At the lowest point of a drone's spray tank the suction hose has to be connected. The tank is HDPE with a 3 mm wall. It has a 12 mm opening facing straight down, in a flat 26 mm across. Zero is the tank's outer face.

The hose tail is bought: stainless, M8 thread 12 mm long, hexagon 13 mm across flats, with an 8 x 1.5 mm O-ring under the hexagon. It is unscrewed now and then for cleaning. The hose tugs at it in flight and during landings.

Design the piece between tank and tail. No liquid may stay behind around it, and it must stand all common crop-protection products. It should reach down as little as it can, since the ground is near. 200 a year.

The tank's wall is too thin for an M8 thread, so this fitting adds the length. It is HDPE, to be spin-welded to the tank, and turned from bar, since 200 a year don't justify a mould.

An 11.8 mm pilot fills the opening. As drawn it is 3 mm long, like the wall, but the spin weld melts the flange up to about 0.5 mm into the tank, and the pilot would then stand up inside by as much, as a rim that holds liquid back. It must be shortened to 2.5 mm before it is made; the tail's thread reaches only 2 mm into it, so no grip is lost. The flange is 24 mm across and 3 mm thick: a weld land 6 mm wide, inside the 26 mm flat.

From there a cone narrows to a 15 mm end face, which carries the corners of the 13 mm hexagon. It stands only 10 mm below the tank. With the shortened pilot, and less the O-ring's recess, that leaves a good 11.3 mm of tapped length. The tail's thread engages over almost 11 mm of it, which soft plastic needs.

The O-ring lies in a recess 11.8 mm across and 1.15 mm deep. The hexagon squeezes it by 0.35 mm, about a quarter, and then lands on the face.

The part in build123d (millimetres):

```python
"""Tank outlet. Welded on a land 6 wide, and tapped through for a hose fitting; +z is outside."""

from build123d import *

TANK_WALL = 3
WELD_FLANGE_T, WELD_PLAY = 3, 0.2
OUTLET_FLANGE, OUTLET_D, OUTLET_HOLE, OUTLET_H, OUTLET_THREAD = 24, 15, 12, 10, (8, 12)  # the tail's thread: diameter, length
RING_RECESS = (11.8, 1.15)


def profile(*points):
    """Half of a round piece's section, as (radius, z)."""
    with BuildSketch(Plane.XZ) as sketch:
        Polygon(*points, align=None)
    return sketch.sketch


OUTLET_OUTSIDE = [(OUTLET_D / 2, OUTLET_H), (OUTLET_FLANGE / 2, WELD_FLANGE_T), (OUTLET_FLANGE / 2, 0)]

pilot, bore, recess, floor = (OUTLET_HOLE - WELD_PLAY) / 2, OUTLET_THREAD[0] / 2, RING_RECESS[0] / 2, OUTLET_H - RING_RECESS[1]
with BuildPart() as outlet:
    revolve(profile(*OUTLET_OUTSIDE, (pilot, 0), (pilot, -TANK_WALL), (bore, -TANK_WALL), (bore, floor), (recess, floor), (recess, OUTLET_H)), Axis.Z)

result = outlet.part
```
